The battery of our survey boat weighs 7.6 kg and measures 160 mm along the boat, 200 across and 140 high. It is lifted out after every trip. Design the seat that keeps it in place; 150 a year.

Datum is the cabin's plastic floor under the battery's centre. The floor is flat from 91 mm ahead to 64 mm aft, then drops 13 mm; across, it is flat for 114 mm to each side. Two rubber pads, 8 mm thick, lie under the battery and leave the middle free. A 25 mm strap, 1.5 mm thick, goes round battery and seat from side to side, under the battery between the pads. Expect knocks of 3 g from any side, and some bilge water. The floor can't be drilled, because the space below it is sealed.

At 3 g the battery pushes sideways with 7.6 × 9.81 × 3 = 224 N. A tray with four lips takes that. I cut it from 2 mm 5052 sheet, which bends well and stands damp once anodised.

Inside it measures 162 × 202 mm, 1 mm of play all round. The lips are 28 mm high; pads and floor use 10, so 18 mm hold the battery. On the shorter lip, 150 mm long, the push bends the foot with about 224 × 17 × 6 / (150 × 2²) = 38 MPa, far below yield.

The lips stop 8 mm short of the corners, so each folds freely and water runs out. The two side lips have slots 27 × 3 mm at pad height for the strap.

The floor stays flat and unpierced, for tape instead of screws. Aft it bridges the drop by about 19 mm, which 2 mm sheet with a lip does easily.

CAD program (CadQuery, mm):

```python
"""Battery seat. A tray with four lips; the strap passes through the two side ones.

z = 0 is the tray's underside, which lies on 1 mm of tape over the cabin's floor.
"""

import cadquery as cq

BATTERY = (160, 200, 140)
BATTERY_PAD = 8
STRAP_W = 25
TRAY_T, TRAY_H, TRAY_PLAY = 2, 28, 1
TRAY = [size + 2 * (TRAY_PLAY + TRAY_T) for size in BATTERY[:2]]
STRAP_SLOT, STRAP_SLOT_Z = (STRAP_W + 2, 3), TRAY_T + BATTERY_PAD - 0.5


def channel(width, height, length, thickness):
    """A bent channel along y, its back on z = 0; the inner radius is one thickness."""
    inside = (
        cq.Workplane("XY", origin=(0, 0, thickness))
        .box(width - 2 * thickness, length, height - thickness, centered=(True, True, False))
        .faces("<Z").edges("|Y").fillet(thickness)
    )
    return (
        cq.Workplane("XY")
        .box(width, length, height, centered=(True, True, False))
        .faces("<Z").edges("|Y").fillet(2 * thickness)
        .cut(inside)
    )


length, width = TRAY
tray = (
    channel(length, TRAY_H, width - 8 * TRAY_T, TRAY_T)
    .union(channel(width, TRAY_H, length - 8 * TRAY_T, TRAY_T).rotate((0, 0, 0), (0, 0, 1), 90))
    .cut(cq.Workplane("XY", origin=(0, 0, STRAP_SLOT_Z)).box(STRAP_SLOT[0], width + 2, STRAP_SLOT[1]))
)

result = tray
```
